A soft conductive ring closes the gap between a cage's nose and the front panel. Something must back it and keep it in place. Sizes in mm, x and z from the nose's middle, y back from its mouth.

- Nose: 57.25 x 9.45, entered from the front.
- Ring: 62.0 x 14.1 outside, 3.0 thick, its back at y=5.3; pushes back with 100 N, evenly.
- Supports at y=5.75: above, x=±3.56, ±10.69, ±17.81, ±24.94; one at each side, z=1.8; below, x=0, ±14.25, ±28.5.
- A sprung catch on each side, z=-2.4, 0.38 proud, ends at y=5.18.
- Latch tongues, 5.0 wide at x=±7.125 and ±21.375, move to 0.67 below the nose.
- Tabs under the nose, 0.25 deep, reach 1.23 left of x=0 and ±14.25.
- Panel: as far back as y=3.2.
- Room: x=±35, z=-7.9 to 9.
- 200,000 a year.

The lower rail is the hard case, since it spans 14.25 mm between supports and must dip under the tongues. The ring loads it with about 0.66 N/mm. If its ends are free to turn, the outer spans see 0.077 × 0.66 × 14.25² = 10.3 N·mm. A rail of 1.45 x 0.45 mm takes that at about 210 MPa. Annealed 304 stainless yields at 230; in 0.25 mm it would see about 680. Over the supports at x=±14.25 the moment is higher, 0.107 × 0.66 × 14.25² = 14.3 N·mm, or about 290 MPa in flat strip. There the folded claws make the rail an angle 1.65 mm deep, which sees about 50; just beside them the flat rail sees about 150.

A progressive die cuts and folds the plate, which is then passivated. The window clears the nose by 0.075 mm all round, and round reliefs open its corners. Four dips 5.6 mm wide clear the tongues, and three notches pass the tabs under the nose.

Twelve claws fold forward: seven above, three below and one at each end. Their inner faces stand 61.8 and 13.9 mm apart, so they pinch the ring by 0.1 mm a side. They end at y = 4.1, clear of the panel. The 0.45 mm sheet fits between catches and supports.

CAD program (FreeCAD, mm):

```python
"""Retention plate. x and z run from the nose's middle; y = 0 is the middle of the sheet, 5.525 behind the nose's mouth."""

import math

import FreeCAD as App
import Part
from FreeCAD import Vector

T = 0.25
CORNER_R = 0.15
RELIEF_L = 0.3
PORTS, PITCH = 4, 14.25  # SFF-8433
PORT_H = 8.95
HALF = (PORTS * PITCH + T) / 2
PORT_X = [(k - (PORTS - 1) / 2) * PITCH for k in range(PORTS)]
DIVIDER_X = [x + PITCH / 2 for x in PORT_X[:-1]]
NOSE_W, NOSE_H = 2 * HALF, PORT_H + 2 * T
PLATE_W = 61.8
PLATE_H = 13.9
PLATE_R = 0.8
PLATE_PLAY = 0.075
PLATE_RELIEF_D = 0.7
PLATE_T = 0.45  # annealed 304 needs this to span from support to support; hard strip would be thinner
DIP_W = 5.6
DIP_H = 0.7
NOTCH_W = 2.8  # the plate's lower rail passes over the tabs under the nose
CLAWS, CLAW_W, CLAW_L, CLAW_R, CLAW_SLIT = 7, 3.2, 0.75, PLATE_T, 0.55
CLAW_X = [(k - (CLAWS - 1) / 2) * PITCH / 2 for k in range(CLAWS)]
LOW_CLAW_X = DIVIDER_X
FLAP_R = 0.25
CLAW_EDGES = [App.Placement(Vector(0, 0, 0), App.Rotation(Vector(0, 0, 1), turn))
              * App.Placement(Vector(u, size / 2 - CLAW_R, 0), App.Rotation())
              for turn, row, size in ((0, CLAW_X, PLATE_H), (180, LOW_CLAW_X, PLATE_H), (90, [0], PLATE_W), (270, [0], PLATE_W)) for u in row]


def centred_box(width, height, t):
    """A box around the origin."""
    return Part.makeBox(width, height, t, Vector(-width / 2, -height / 2, -t / 2))


def rounded_box(width, height, t, radius):
    """A box around the origin, with its edges along z rounded."""
    box = centred_box(width, height, t)
    return box.makeFillet(radius, [e for e in box.Edges if e.BoundBox.ZLength > t / 2])


def bent_tab(width, length, radius, tip_r, t):
    """A tongue rooted on the x axis, bent up by 90 degrees, with rounded tip corners."""
    level = radius + t / 2
    outer = radius + t
    s = math.sqrt(0.5)

    def point(y, z):
        return Vector(-width / 2, y, z)

    profile = Part.Wire([
        Part.Arc(point(0, -t / 2), point(outer * s, level - outer * s), point(outer, level)).toShape(),
        Part.LineSegment(point(outer, level), point(outer, level + length)).toShape(),
        Part.LineSegment(point(outer, level + length), point(radius, level + length)).toShape(),
        Part.LineSegment(point(radius, level + length), point(radius, level)).toShape(),
        Part.Arc(point(radius, level), point(radius * s, level - radius * s), point(0, t / 2)).toShape(),
        Part.LineSegment(point(0, t / 2), point(0, -t / 2)).toShape(),
    ])
    tab = Part.Face(profile).extrude(Vector(width, 0, 0))
    tip_edges = [e for e in tab.Edges
                 if e.BoundBox.ZMin > level + length / 2 and e.BoundBox.YLength > t / 2]
    return tab.makeFillet(tip_r, tip_edges)


def notch_tool(width, depth, slit):
    """The room for a tongue that is rooted on the x axis, with a round relief beside each side."""
    inner, outer = width / 2, width / 2 + slit
    middle = (inner + outer) / 2
    round_y = slit / 2 - RELIEF_L

    def point(x, y):
        return Vector(x, y, -PLATE_T)

    profile = Part.Wire([
        Part.LineSegment(point(-outer, depth), point(-outer, round_y)).toShape(),
        Part.Arc(point(-outer, round_y), point(-middle, -RELIEF_L), point(-inner, round_y)).toShape(),
        Part.LineSegment(point(-inner, round_y), point(-inner, 0)).toShape(),
        Part.LineSegment(point(-inner, 0), point(inner, 0)).toShape(),
        Part.LineSegment(point(inner, 0), point(inner, round_y)).toShape(),
        Part.Arc(point(inner, round_y), point(middle, -RELIEF_L), point(outer, round_y)).toShape(),
        Part.LineSegment(point(outer, round_y), point(outer, depth)).toShape(),
        Part.LineSegment(point(outer, depth), point(-outer, depth)).toShape(),
    ])
    return Part.Face(profile).extrude(Vector(0, 0, 2 * PLATE_T))


# The plate lies flat in XY while it is made
plate = rounded_box(PLATE_W, PLATE_H, PLATE_T, PLATE_R)

notch = notch_tool(CLAW_W, CLAW_R, CLAW_SLIT)
for edge in CLAW_EDGES:
    plate = plate.cut(notch.transformed(edge.toMatrix()))

window_w, window_h = NOSE_W + 2 * PLATE_PLAY, NOSE_H + 2 * PLATE_PLAY
plate = plate.cut(centred_box(window_w, window_h, 2 * PLATE_T))
for y in (-window_h / 2, window_h / 2):
    relief = Part.makeCylinder(PLATE_RELIEF_D / 2, 2 * PLATE_T, Vector(-window_w / 2, y, -PLATE_T))
    for turn in (0, 180):
        plate = plate.cut(relief.rotated(Vector(0, 0, 0), Vector(0, 0, 1), turn))

for row, width, depth in ((PORT_X, DIP_W, DIP_H), (DIVIDER_X, NOTCH_W, T)):
    dip = rounded_box(width, 2 * depth, 2 * PLATE_T, CORNER_R)
    for x in row:
        plate = plate.cut(dip.translated(Vector(x, -NOSE_H / 2 - PLATE_PLAY, 0)))

claw = bent_tab(CLAW_W, CLAW_L, CLAW_R, FLAP_R, PLATE_T)
for edge in CLAW_EDGES:
    plate = plate.fuse(claw.transformed(edge.toMatrix()))
plate = plate.removeSplitter()

# Stand it up, with the claws toward -y
result = plate.rotated(Vector(0, 0, 0), Vector(1, 0, 0), 90)
Part.show(result)
```
